Front half of a small robot's right hand, a round mitt that grips nothing. Its elbow servo lies inside.

Datum: middle of the elbow's axis, x outward, y forward, z up; mm.

- Rear half: meets it at y=0. Pins Ø2, 2.8 long, at (x,z) (9,−37.5), (0,14.6); screw lugs for 1.6 screws at (±18.1,−8.3).
- Servo: x ±12, radius 11, tail 30 down. Its mounting ears stand 1.5 out of the front and rear flanks, from 20.5 to 26 down.
- Upper arm: ears of radius 18.5 beyond x ±16.9, with hubs Ø11.6 reaching in to x ±12.3. Round the hubs the ears are hollow and open toward the hand, with room for the screw lugs to x ±20.5. In front its edge rises at 45° from 4.7 above the axis.
- Bend: 85° forward. Children's fingers reach the crook, where the drive presses with 0.3 N m.
- Lead: enters from above, near x −9.
- Palm window: oval 13 × 30, centre (−14,0,−39), facing inward, 40° from straight down; its skirt is 1 wider all round and ends 6.2 behind the centre.
- Lamp board: 20 × 13 × 0.8, level, its underside at z −32.3, centre (−3,3).
- 10,000 a year.

The hand is a light, visible cover, so it is moulded in PC-ABS with 1.6 mm walls.

The upper arm's edge takes 45° of the 85° bend, so the mitt's top slopes down at 40°. At full bend the two faces come within 0.7 mm. A finger may be there, so the jaw's edge is rounded by 1.5 mm.

The barrel round the elbow has a radius of 18.2 mm and is 33 mm wide, so it turns between the ears. Its end walls have round openings, 12.2 mm wide, for the hubs. A slot in its top lets the lead in. The upper arm covers it, but for about 3 mm at each end of the bend.

Ribs hold the servo, and two more have slots for the lamp board. The window needs no adhesive: its skirt is shut in between the wall and a ledge.

Two holes take the rear half's pins. The two screws sit in lugs on the barrel's ends, which reach x ±19.9 and turn inside the hollow ears, where they are hidden.

Whatever meets the visible 1.6 mm wall from inside may be about 1 mm thick, or a sink shows on the front. Ribs and ledge are therefore 1 mm thick at the wall, where 1.2 to 1.5 mm would sink; with their draft, 0.6 to 0.9 mm is left at their tips. The barrel's end walls would be up to 1.9 mm thick where they run into the mitt below the lugs. There they are thinned from inside to 1 mm; with their draft, 0.6 mm is left at the parting.

Posts that are solid beyond the pin holes would be 4.4 to 4.6 mm thick. So both holes run on to the inside of the wall, which stays 1.6 mm thick, and about 1 mm is left round them. The wall slopes there, so the core pins have slanted ends and must be keyed against turning. Above the upper hole, post and barrel are still 2.5 mm thick together; a sink there shows only at the back of a fully bent elbow. At the parting, a gap of 0.15 mm is left between the two, 2 mm deep. Steel so thin would break, so the gap must be filled before the mould is cut.

The part in CadQuery (millimetres):

```python
"""Hand front right."""

from functools import cache
from itertools import accumulate
from math import atan2, cos, dist, hypot, radians, sin, tan
import cadquery as cq

DRAFT = 0.6  # ribs, pockets and bosses
ARM_WALL = 1.6
SCREW_D = 1.6
MITT_ROWS = (  # hand, from the elbow
    (-44.5, -1.5, 1.5, -2, 2, 0, 2.2, 2.2),
    (-42.5, -10.5, 10.5, -12.5, 12.5, 0, 2.2, 2.2),
    (-35, -19, 19, -22.5, 22.5, 0, 2.2, 2.2),
    (-24, -22.5, 22.5, -27, 27, 0, 2.3, 2.3),
    (-11, -23.5, 23.5, -27.5, 27.5, 0, 2.4, 2.4),
    (5, -23, 23, -26, 26, 0, 2.5, 2.5))
EAR_R, BARREL_R, BARREL_HALF, ELBOW_HUB_D = 18.5, 18.2, 16.5, 11.6
EAR_ROOM_D = 2 * EAR_R + 0.5
MITT_BLEND = 1.5
POST_D, PIN_D = 3.7, 2  # hollow posts that take the rear half's pins
HAND_PINS = [(9, -37.5), (0, 14.6)]
HAND_SCREW, HAND_LUG_W, HAND_LUG_Y = (18.1, -8.3), 3.6, 1.3  # lugs on the barrel's ends, under the upper arm's ears
PALM_AT, PALM_TILT, PALM_WINDOW = (-14, 0, -39), 40, (13, 30)
PALM_FOOT = -6.2
PALM_LEDGE = (12.5, 0.85)  # from the parting, thickness; 1 at the wall
HAND_BOARD_AT = (-3, 3, -31.5)
LIGHT_BOARD = (20, 13, 0.8)
SERVO_R = 11
SERVO_TAIL = 30
SERVO_H = 24
EAR_X = (20.5, 26)
PALM = cq.Location(PALM_AT, (0, 1, 0), 180 + PALM_TILT)


def block(x, z, start, end, draft=DRAFT):
    """A rectangle in x and z, drawn from one level of y to another; it narrows by the draft on the way."""
    width, height = x[1] - x[0], z[1] - z[0]
    less = 2 * abs(end - start) * tan(radians(draft))
    plane = cq.Plane((sum(x) / 2, start, sum(z) / 2), (0, 0, 1), (0, 1, 0))
    return (
        cq.Workplane(plane)
        .rect(height, width)
        .workplane(offset=end - start)
        .rect(height - less, width - less)
        .loft(ruled=True)
    )


def barrel(radius):
    """A long cylinder about the elbow's axis."""
    return cq.Workplane("YZ", origin=(-40, 0, 0)).circle(radius).extrude(80)


def turned(profile, at):
    """Revolves corners (radius, level) about a line along y through a point (x, z)."""
    return (
        cq.Workplane("XY", origin=(at[0], 0, at[1]))
        .polyline(profile)
        .close()
        .revolve(360, (0, 0), (0, 1))
    )


def smooth(rows, steps=60):
    """Many rows on the natural cubic spline through the given ones."""
    h = [stride(a, b) for a, b in zip(rows, rows[1:])]
    columns = []
    for v in zip(*rows):
        bend = [0.0] * len(v)
        for _ in range(40):
            for k in range(1, len(h)):
                kink = (v[k + 1] - v[k]) / h[k] - (v[k] - v[k - 1]) / h[k - 1]
                bend[k] = (6 * kink - h[k - 1] * bend[k - 1] - h[k] * bend[k + 1]) / (2 * (h[k - 1] + h[k]))
        columns.append([v[k] * (1 - t) + v[k + 1] * t - h[k] ** 2 / 6 * t * (1 - t) * (bend[k] * (2 - t) + bend[k + 1] * (1 + t))
                        for k in range(len(h)) for t in (j / steps for j in range(steps))] + [v[-1]])
    return list(zip(*columns))


def stride(a, b):
    return hypot(b[0] - a[0], sum(abs(v - u) for u, v in zip(a[1:5], b[1:5])) / 4)


def row_at(rows, value, scale):
    k = min(max(sum(s <= value for s in scale) - 1, 0), len(rows) - 2)
    t = (value - scale[k]) / (scale[k + 1] - scale[k])
    return tuple(a + (b - a) * t for a, b in zip(rows[k], rows[k + 1]))


def inset(rows, wall):
    """The rows of the surface that lies one wall further in."""
    result = []
    for k, row in enumerate(rows):
        a, b = rows[max(k - 1, 0)], rows[min(k + 1, len(rows) - 1)]
        flares = [atan2(out * (b[i] - a[i]), b[0] - a[0]) for i, out in zip((1, 2, 3, 4), (-1, 1, -1, 1))]
        rise = wall * sum(map(sin, flares)) / 4
        result.append((row[0] + rise, *(row[i] - out * (wall - rise * sin(f)) / cos(f) for i, out, f in zip((1, 2, 3, 4), (-1, 1, -1, 1), flares)), *row[5:]))
    return result


def section(row, count=32):
    """The rounded outline of one row, at its level."""
    level, x0, x1, y0, y1, middle, below, above = row
    ring = []
    for k in range(721):
        c, s = cos(radians(k / 2 - 90)), sin(radians(k / 2 - 90))
        full = 2 * (2 ** (0.5 - 1 / (above if s > 0 else below)) - 1)
        ring.append(((x1 if c > 0 else -x0) * c * (1 + full * s * s), middle + (y1 - middle if s > 0 else middle - y0) * s * (1 + full * c * c), level))
    run = [0, *accumulate(dist(a, b) for a, b in zip(ring, ring[1:]))]
    points = [cq.Vector(*row_at(ring, run[-1] * ((k + 2.5) % count) / count, run)) for k in range(count)]
    edge = cq.Edge.makeSpline(points, periodic=True, parameters=list(range(count + 1)))
    return cq.Wire.assembleEdges([edge])


def lofted(rows, count):
    run = [0, *accumulate(stride(a, b) for a, b in zip(rows, rows[1:]))]
    sections = [section(row_at(rows, run[-1] * k / (count - 1), run)) for k in range(count)]
    return cq.Workplane(obj=cq.Solid.makeLoft(sections))


def skin(rows, wall=0.0):
    """The solid through the rows, or the room inside its wall."""
    return lofted(inset(smooth(rows), wall), 3 * len(rows))


def cheeks(wall=0.0):
    """All that lies between the barrel's two end walls; they thicken away from the parting."""
    half = BARREL_HALF - (wall or 0.2)
    room = block((-half, half), (-60, 30), -1, 40, DRAFT if wall else -DRAFT)
    if wall == ARM_WALL:  # below the lugs, the end walls are 1 thick where they run into the mitt
        half, top = BARREL_HALF - 0.76, HAND_SCREW[1] - HAND_LUG_W / 2 - 0.6
        room = room.union(block((-half, half), (-60, top), -1, 40))
    return room


def ear_rooms(wall=0.0):
    return barrel((EAR_ROOM_D - wall) / 2).cut(cheeks(wall))


@cache
def mitt(wall=0.0):
    """Its top slopes away in front."""
    body = (
        cq.Workplane("YZ", origin=(-40, 0, 0))
        .polyline([(-1, 4.1 - 1.3 * wall), (-1, -60), (40, -60), (40, -30.3 - 1.3 * wall)])
        .close()
        .extrude(80)
        .intersect(skin(MITT_ROWS, wall))
    )
    jaw = body.faces("%PLANE").faces(">Z").edges("%BSPLINE")
    if not wall:
        return jaw.fillet(MITT_BLEND)
    if wall == ARM_WALL:
        return jaw.fillet(wall / 2)
    return body


@cache
def hand_body(wall=0.0):
    """Mitt and elbow barrel."""
    return (
        mitt(wall)
        .cut(ear_rooms(wall))
        .union(barrel(BARREL_R - wall).intersect(cheeks(wall)))
    )


def palm_prism():
    return (
        cq.Workplane(cq.Plane(PALM))
        .workplane(offset=-9)
        .ellipse(PALM_WINDOW[0] / 2, PALM_WINDOW[1] / 2)
        .extrude(20)
    )


def cradle(root=30, over=1.6):
    """Ribs that grow from a wall, so far from the servo's middle, to grip one flank and trap its ear."""
    half = 0.35 + (root - SERVO_R) * tan(radians(DRAFT))  # 1 thick at the wall
    reach = SERVO_H / 2 + over + half - 0.35
    low, high = -EAR_X[1] - 0.5, -EAR_X[0] + 0.5
    grip = block((-reach, reach), (low - half, low + half), root, SERVO_R - 2.6)
    grip = grip.union(block((-reach, reach), (high - half, high + half), root, SERVO_R - 2.6))
    wide, narrow = SERVO_H / 2 + 0.7, SERVO_H / 2 + 0.08
    mouth = [(wide, 0), (wide, SERVO_R - 2.7), (narrow, SERVO_R - 2.1), (narrow, SERVO_R + 0.02)]
    room = (
        cq.Workplane("XY", origin=(0, 0, -SERVO_TAIL))
        .polyline(mouth + [(-x, y) for x, y in mouth[::-1]])
        .close()
        .extrude(SERVO_TAIL + SERVO_R)
    )
    return grip.cut(room)


def hand_half():
    x, y, z = HAND_BOARD_AT
    length, width, thick = LIGHT_BOARD
    half = hand_body().cut(hand_body(ARM_WALL)).cut(palm_prism())
    filled = hand_body(ARM_WALL / 2)

    webs = (
        cq.Workplane("YZ", origin=(-20, 0, 0))
        .polyline([(0, -EAR_R - 0.5), (30, -EAR_R - 0.9), (30, 1), (0, 1)])
        .close()
        .extrude(40)
    )
    half = half.union(cheeks().cut(cheeks(ARM_WALL)).intersect(webs).intersect(mitt(ARM_WALL / 2)))

    half = half.union(cradle().intersect(filled))
    half = half.union(block((2, 12), (-0.44, 0.44), SERVO_R + 0.02, 30, -DRAFT).intersect(filled))

    for edge in (x - 5.3, x + 5.3):  # the inner one reaches down into the window's ledge, so that no thin steel stands between them
        rib = block((edge - 0.55, edge + 0.55), (z - thick - 2.8, z + 1.3), 28, y + length / 2 - 1.5)
        half = half.union(rib.intersect(filled))

    near, ledge = PALM_LEDGE
    shelf = block((-16, 16), (PALM_FOOT - 0.1 - ledge, PALM_FOOT - 0.1), near, 25, -DRAFT)
    half = half.union(cq.Workplane(obj=shelf.val().moved(PALM)).intersect(filled))

    half = half.cut(cq.Workplane("XY", origin=(x, y, z - thick / 2)).box(width, length + 0.1, thick))
    half = half.cut(cq.Workplane("YZ", origin=(-30, 0, 0)).circle(ELBOW_HUB_D / 2 + 0.3).extrude(60))
    half = half.cut(cq.Workplane("XY", origin=(0, -25, 0)).box(600, 50, 600))

    for pin in HAND_PINS:
        post = [(0, 0), (POST_D / 2, 0), (POST_D / 2 + 30 * tan(radians(DRAFT)), 30), (0, 30)]
        half = half.union(turned(post, pin).intersect(filled))

    px, pz = HAND_SCREW
    r = HAND_LUG_W / 2
    lug = (
        cq.Workplane("XZ", origin=(0, HAND_LUG_Y, 0))
        .moveTo(BARREL_HALF - 1, pz - r)
        .lineTo(px, pz - r)
        .threePointArc((px + r, pz), (px, pz + r))
        .lineTo(BARREL_HALF - 1, pz + r)
        .close()
        .extrude(HAND_LUG_Y, taper=DRAFT)
    )
    return half.union(lug).union(lug.mirror("YZ"))


def make_hand_front():
    hand = hand_half()

    # The pin holes run on to the end of the room inside the wall, so that no solid post sinks the outer face.
    r = (PIN_D + 0.1) / 2
    for pin in HAND_PINS:
        hole = turned([(0, 0), (r + 0.2, 0), (r, 0.2), (r - 20 * tan(radians(0.25)), 20), (0, 20)], pin)
        hand = hand.cut(hole.intersect(hand_body(ARM_WALL)))

    z = HAND_SCREW[1]
    half = HAND_LUG_W / 2
    for x in (HAND_SCREW[0], -HAND_SCREW[0]):
        # The strip beside the barrel's end in which a screw lug lies.
        hand = hand.cut(block((x - half - 0.1, x + half + 0.1), (z - half, z + half), HAND_LUG_Y, BARREL_R, -DRAFT))
        hand = hand.cut(
            cq.Workplane("XZ", origin=(x, HAND_LUG_Y, z)).circle((SCREW_D + 0.3) / 2).extrude(HAND_LUG_Y)
        )

    notch = (
        cq.Workplane("XY", origin=(-13.5, -1, 13.2))
        .box(9.5, 21, 11.8, centered=False)
        .edges("|Y")
        .fillet(1)
    )
    return hand.cut(notch)


result = make_hand_front()
```
